Close the front of a transformer's conservator, a level oil drum, with a lid that can be taken off for cleaning. The lid also carries the oil level gauge.

Everything is centred on the drum's axis. The drum's flange is 535 outside and has 20 M10 threads on a 505 circle, the first one level with the axis. Its gasket lies in a groove from 452 to 486, and the lid must close on the flange's face round it.

On the lid's outside sits the gauge's pad, 160 across and 15 thick, with a 62 mm bore. Four M8 threads on a 136 circle run right through the pad. The gauge's 30 mm hub reaches through into the drum, where a 64 mm float is screwed on. The gauge weighs 2.7 kg.

A full drum presses with 4 kPa at most. The drum stands outdoors, and we build 200 a year.

The lid has to come off, seal flat and hold a gauge, so I make it a flat disc of 8 mm S235, cut by laser with all its holes. The pad can be welded straight to it.

It is 535 across, like the flange. Twenty 11 mm holes on the 505 circle pass the M10 bolts with 0.5 mm all round. They start 4 mm outside the gasket's groove, so no bolt stands in oil, and 9.5 mm of metal remains to the rim.

The centre hole is 62 and continues the pad's bore. The hub passes easily, but the 64 mm float doesn't. It is screwed on from inside while the lid is off the drum.

I put no holes behind the pad's four M8 threads. The threads run through the pad, and the solid plate behind them keeps the oil in, provided that the pad is also welded tight to the lid round the 62 mm bore. With a weld round its outside only, oil would creep between pad and lid to the threads and out past the gauge's bolts.

Taken as a solid disc resting on its bolt circle, the lid sees 1.24 × 0.004 × 252² / 8² = 5 MPa.

The part in CadQuery (millimetres):

```python
"""Drum end plate."""

import cadquery as cq

CLEAR = {5: 5.5, 6: 6.6, 8: 9, 10: 11, 12: 14, 16: 18, 20: 22, 24: 26}
END_PLATE_D = 535
END_PLATE_T = 8
END_BOLTS = 20
END_CIRCLE = 505
GAUGE_HOLE = 62

result = (
    cq.Workplane("XY")
    .circle(END_PLATE_D / 2)
    .circle(GAUGE_HOLE / 2)
    .polarArray(END_CIRCLE / 2, 0, 360, END_BOLTS)
    .circle(CLEAR[10] / 2)
    .extrude(END_PLATE_T)
)
```
